- When a 220 V DC circuit breaker opens, an arc starts on a small fixed tip. This part must lead the arc's foot upward, off the tip and behind a stack of splitter plates.
- Datum: the middle of the tip's top edge, on the flat front of the copper conductor that carries both.
- The tip is 12 wide and stands 3.5 off the copper.
- The last splitter plate is upright, 44 wide, with its rear face 10 in front of the copper. It reaches from 9 below the datum to 40 above. An arc must have room to burn between it and this part.
- The chute's insulating cheeks stand 22 to each side.
- The copper begins to bend away 44 above the datum.
- Short circuits up to 100 kA, for milliseconds.
- 3000 a year.

The arc foot needs a metal path from a 12 mm tip to the full height of the plates.

- **Material:** 3 mm DC01, laser cut. Steel melts some 400 °C higher than the copper behind it, so it shields the conductor where the foot burns. Copper plating lets it be brazed on, and current passes straight through to the bar.
- **Lower edge:** 12 wide, like the tip, and 0.5 above it. Its face lies only 0.5 behind the tip's, so the foot has a small step to cross.
- **Widening:** to 40 within 16 of height, so the foot can spread behind most of the plate's 44. That leaves 2 to each cheek.
- **Height 42:** it ends 42.5 above the tip, past the plate's top and 1.5 short of the conductor's bend, so it lies flat for brazing.
- **Gap:** 10 − 3 = 7 mm to the last plate.
- The upper corners have a 4 mm radius.

The model, in build123d:

```python
"""Arc runner. The origin is the middle of its lower edge, on the copper, 0.5 above the brief's datum; -Y points to the plates."""

import math
from build123d import *

ARCING_W = 12
RUNNER_T = 3


def outline(*corners):
    """A polygon; a third number rounds that corner."""
    stations = []
    for k, corner in enumerate(corners):
        here = Vector(*corner[:2])
        if len(corner) == 2:
            stations.append([here])
            continue
        a, b = ((Vector(*corners[n % len(corners)][:2]) - here).normalized() for n in (k - 1, k + 1))
        half, r = math.radians(a.get_angle(b)) / 2, corner[2]
        stations.append([here + a * (r / math.tan(half)), here + (a + b).normalized() * (r / math.sin(half) - r), here + b * (r / math.tan(half))])
    edges = []
    for this, following in zip(stations, stations[1:] + stations[:1]):
        if len(this) == 3:
            edges.append(Edge.make_three_point_arc(*this))
        if (this[-1] - following[0]).length > 1e-6:
            edges.append(Edge.make_line(this[-1], following[0]))
    face = Face(Wire(edges))
    return face if face.normal_at().Z > 0 else outline(*corners[::-1])


def pad(across, start, end, *sketches, taper=0, mode=Mode.ADD):
    """Extrudes sketches from start to end; with a taper they narrow toward the end."""
    plane, sense = {"x": (Plane.YZ, 1), "y": (Plane.XZ, -1), "z": (Plane.XY, 1)}[across]
    plane, amount = plane.offset(sense * start), sense * (end - start)
    if not taper:
        return extrude([plane * s for s in sketches], amount, dir=plane.z_dir, mode=mode)
    drafted = [extrude(s, abs(amount), taper=taper, mode=Mode.PRIVATE) for s in sketches]
    return add([plane * (s if amount > 0 else s.mirror(Plane.XY)) for s in drafted], mode=mode)


with BuildPart() as runner:  # leads the arc's foot from the fixed tip up to the plates
    pad("y", -RUNNER_T, 0, outline((-ARCING_W / 2, 0), (ARCING_W / 2, 0), (20, 16, 4), (20, 42, 4), (-20, 42, 4), (-20, 16, 4)))

result = runner.part
```
